Each main terminal of a 3200 A draw-out breaker ends in a cluster of sprung copper fingers that grips the breaker's blade. This block joins terminal and fingers. Eight per product, 24,000 a year.

Datum: centre of the terminal's front face; distances are forward of it.

- Carry 3200 A continuously from a 74 mm round face, clamped by four M8 screws on a 40 mm square. The terminal may be turned by 90°.
- Seat ten fingers above and ten below, 8 mm thick at 8.2 mm pitch. Their heels, of 5 mm radius, rock 27 mm forward and 8 mm from the mid-plane, pressed on with 40 N each.
- Hold a comb spring 30 mm above and another 30 mm below the mid-plane, each by four M5 screws at 21 mm pitch, 6 mm forward.
- Stay behind the 80 × 20 mm blade, which stops 42 mm forward.
- Pass the blade's 390 N entry push to wall seats 13 mm forward, with 6.3 mm screws at ±47.5 mm.
- Bay: 109 mm wide, 45 mm above and below centre. Two ribs of the wall stand in it, 82.2 mm apart, 4 mm thick and 44 mm high, and reach 39 mm forward. From the seats forward, each is open for an ear over the middle 20.5 mm of its height.

The current has to spread from a round terminal into two flat rows of fingers. The block is therefore a T in section: a back 60 mm high for the screws, and a tongue between the rows. Copper ETP carries the current with little loss. At 24,000 a year it is hot-forged close to shape, and only the working faces are milled. It is then silver-plated: bare copper would oxidise under the rocking heels and at the terminal, and the joints would overheat.

The width is that of ten fingers, 81.8 mm. Just behind the finger grooves the tongue is about 22 mm thick, so 3200 A / 1800 mm² is 1.8 A/mm².

A groove 2 mm deep on each side matches the fingers' 5 mm heels and lets them rock as the blade enters. In front of it the tongue is 20 mm thick, like the blade, and supports the fingers when the blade is out. It ends 3 mm short of the blade.

Two ears take the entry push to the wall. The block is the same above and below its mid-plane, so it can be fitted either way up.

The model, in build123d:

```python
"""Cluster block. x runs across, y forward and z up; the terminal's front face, the brief's datum, is at y = 6."""

from contextlib import contextmanager
from build123d import *

def pairs(x, *levels):
    return [(side * x, level) for level in levels for side in (-1, 1)]


def row(count, pitch, middle=0):
    return [middle + pitch * (k - (count - 1) / 2) for k in range(count)]


FORGE_DRAFT = 3
FORGE_STOCK = 1.5
CLEAR = {3: 3.4, 4: 4.5, 5: 5.5, 6: 6.6, 8: 9, 10: 10.5}  # ISO 273
WALL_T = 6
BAR_W = 80
BAR_T = 20
TERMINAL_SCREWS = pairs(20, -20, 20)
BLOCK_T, BLOCK_H, TONGUE_END, GROOVE_Y, GROOVE_DEPTH, TAPPED_DEPTH = 17, 60, 45, 33, 2, 13
JAW_T = 8
JAW_R = 5
JAWS = row(10, 8.2)
CLUSTER_HALF = JAWS[-1] + JAW_T / 2
EAR_Y = (19, 29)
EAR_END = 54
EAR_SCREW_X = 47.5
COMB_SCREW_Y = 12
COMB_SCREWS = [(x, COMB_SCREW_Y) for x in row(4, 21)]
MASK_Y = 70
ADD, CUT, KEEP = Mode.ADD, Mode.SUBTRACT, Mode.INTERSECT
PLANES = {"x": Plane.YZ, "y": Plane.XZ, "z": Plane.XY}


def panel(*boxes, r=0, mode=ADD):
    for u0, u1, v0, v1 in boxes:
        with Locations(((u0 + u1) / 2, (v0 + v1) / 2)):
            if r:
                RectangleRounded(abs(u1 - u0), abs(v1 - v0), r, mode=mode)
            else:
                Rectangle(abs(u1 - u0), abs(v1 - v0), mode=mode)


def discs(d, *centres, mode=ADD):
    with Locations(*centres):
        Circle(d / 2, mode=mode)


@contextmanager
def extruded(axis, start, end, draft=0, mode=ADD, nose=0):
    """Extrudes the sketch drawn inside it along an axis; with draft it narrows toward the end, whose edges the nose radius rounds."""
    with BuildSketch() as profile:
        yield
    normal = -1 if axis == "y" else 1
    solids = extrude(profile.sketch, abs(end - start), dir=(0, 0, 1), taper=draft, mode=Mode.PRIVATE).solids()
    if nose:
        solids = [solid.fillet(nose, solid.edges().group_by(Axis.Z)[-1]) for solid in solids]
    form = Compound(solids)
    add(PLANES[axis].offset(normal * start) * (form if normal * (end - start) > 0 else form.mirror(Plane.XY)), mode=mode)


def pad(axis, start, end, *boxes, r=0, draft=0, mode=ADD, nose=0):
    with extruded(axis, start, end, draft, mode, nose):
        panel(*boxes, r=r)


def pocket(axis, start, end, *boxes, r=0, draft=0, nose=0):
    pad(axis, start, end, *boxes, r=r, draft=draft, mode=CUT, nose=nose)


def bosses(axis, start, end, d, *centres, draft=0, mode=ADD):
    with extruded(axis, start, end, draft, mode):
        discs(d, *centres or [(0, 0)])


def bores(axis, start, end, d, *centres, draft=0):
    bosses(axis, start, end, d, *centres, draft=draft, mode=CUT)


def blend(part, r, *points):
    """Rounds the edges nearest to these points."""
    fillet([part.edges().sort_by_distance(point)[0] for point in points], r)


def cluster_block_forging():
    half, tongue = CLUSTER_HALF + 2.7, BAR_T / 2 + 1.1
    with BuildPart() as forging:
        pad("z", 0, BLOCK_H / 2, (-half, half, WALL_T - 2.7, WALL_T + BLOCK_T + 1), draft=FORGE_DRAFT)
        pad("z", 0, tongue, (-half, half, WALL_T, TONGUE_END), draft=FORGE_DRAFT)
        blend(forging, 2, (0, WALL_T + BLOCK_T, tongue))
        pad("z", 0, tongue, (-EAR_END, EAR_END, EAR_Y[0] - FORGE_STOCK, EAR_Y[1] + FORGE_STOCK), draft=FORGE_DRAFT)
        blend(forging, 2, *[(x, y, tongue / 2) for x, y in pairs(half, *EAR_Y)])
        mirror(about=Plane.XY)
    return forging.part


with BuildPart() as block:
    add(cluster_block_forging())
    pad("z", -BLOCK_H, BLOCK_H, (-CLUSTER_HALF, CLUSTER_HALF, WALL_T, MASK_Y), (-BAR_W, BAR_W, *EAR_Y), mode=KEEP)
    bores("y", WALL_T, TONGUE_END, 8, *TERMINAL_SCREWS)
    bores("y", *EAR_Y, CLEAR[6], *pairs(EAR_SCREW_X, 0))
    for side in (-1, 1):
        pocket("y", *EAR_Y, *[(end * CLUSTER_HALF, end * BAR_W, side * BAR_T / 2, side * BLOCK_H) for end in (-1, 1)])
        pocket("x", -BAR_W, BAR_W, (GROOVE_Y, MASK_Y, side * BAR_T / 2, side * BAR_T))  # the fingers rest here while the blade is out
        bores("x", -BAR_W, BAR_W, 2 * JAW_R, (GROOVE_Y, side * (BAR_T / 2 - GROOVE_DEPTH + JAW_R)))
        bores("z", side * BLOCK_H / 2, side * (BLOCK_H / 2 - TAPPED_DEPTH), 5, *COMB_SCREWS)

result = block.part
```
